A drone's tubular leg has to come off its upper socket for repair, while its own end fitting stays on for good. This is that end fitting. Datum: the upper end of the leg tube, measured along the leg.

- Leg tube: 18 mm outside, 12 inside, with a 4 mm cross hole 9 mm below its end. It must come to a positive stop, so that both legs are equally long.
- Socket: an 18 mm spigot enters from above and ends 2.5 mm above the datum. It has a 4.1 mm cross hole at 13 mm, for an M4 bolt, and a 22 mm shoulder at 24 mm that rests on this part.
- The two cross holes are parallel.
- Hard landing: 210 N along the leg, 61 N m of bending and 27 N m of twist.
- Used in mud and wet grass; 400 a year.

Two 18 mm ends meet in line, so a plain sleeve round both is the shortest joint. I turn it from 6061 bar, 26 mm outside with an 18.1 mm bore, which leaves walls of nearly 4 mm.

A ring 2 mm thick, bored to 15 mm, stands in the bore. The tube stops on it, and the spigot ends 0.5 mm short, so the socket seats on the sleeve's top face instead. The sleeve grips 20 mm of tube, which is glued and cross-pinned. The twist alone loads the pin with 27 / 0.018 = 1.5 kN at each side, which a 4 mm spring pin bears.

The upper end has two flats 24 mm apart, for the head and nut of the M4 bolt that is undone for repair. At either cross hole, 61 N m gives about 60 MPa. The lower end tapers towards the tube.

The part in CadQuery (millimetres):

```python
"""Leg coupling. z runs up the leg tube, the strut, whose upper end, the datum, is at z = 291."""

import cadquery as cq

FITTED = 4.1
LEAD_IN = 0.5  # the chamfer at both mouths of the bore
STRUT_D = 18
STRUT_L, COUPLING, COUPLING_D, COUPLING_FLATS, FLATS_FROM, CROSS_BOLT = 291, (271, 315), 26, 24, 298, 304
COUPLING_STOP, STRUT_PIN = (15, 2), (4, 24, 282)  # bore and length of the shoulder that the strut stops on; diameter, length and place of its spring pin


def hole(d, z):
    """A cylinder along y, right across the coupling at height z."""
    return cq.Workplane("XZ", origin=(0, 0, z)).circle(d / 2).extrude(20, both=True)


COUPLING_BORE = STRUT_D + 0.1
COUPLING_PROFILE = [
    (COUPLING_BORE / 2, COUPLING[0] + LEAD_IN),
    (COUPLING_BORE / 2 + LEAD_IN, COUPLING[0]),
    (COUPLING_D / 2 - 2.5, COUPLING[0]),
    (COUPLING_D / 2, COUPLING[0] + 5),
    (COUPLING_D / 2, COUPLING[1] - 1),
    (COUPLING_D / 2 - 1, COUPLING[1]),
    (COUPLING_BORE / 2 + LEAD_IN, COUPLING[1]),
    (COUPLING_BORE / 2, COUPLING[1] - LEAD_IN),
    # the shoulder
    (COUPLING_BORE / 2, STRUT_L + COUPLING_STOP[1]),
    (COUPLING_STOP[0] / 2, STRUT_L + COUPLING_STOP[1]),
    (COUPLING_STOP[0] / 2, STRUT_L),
    (COUPLING_BORE / 2, STRUT_L),
]


def make_leg_coupling():
    flats = (
        cq.Workplane("XY", origin=(0, 0, FLATS_FROM))
        .pushPoints([(0, side * (COUPLING_FLATS / 2 + 4)) for side in (-1, 1)])
        .rect(40, 8)
        .extrude(COUPLING[1] - FLATS_FROM)
    )
    return (
        cq.Workplane("XZ")
        .polyline(COUPLING_PROFILE)
        .close()
        .revolve(360, (0, 0, 0), (0, 1, 0))
        .cut(hole(STRUT_PIN[0], STRUT_PIN[2]))
        .cut(flats)
        .cut(hole(FITTED, CROSS_BOLT))
    )


result = make_leg_coupling()
```
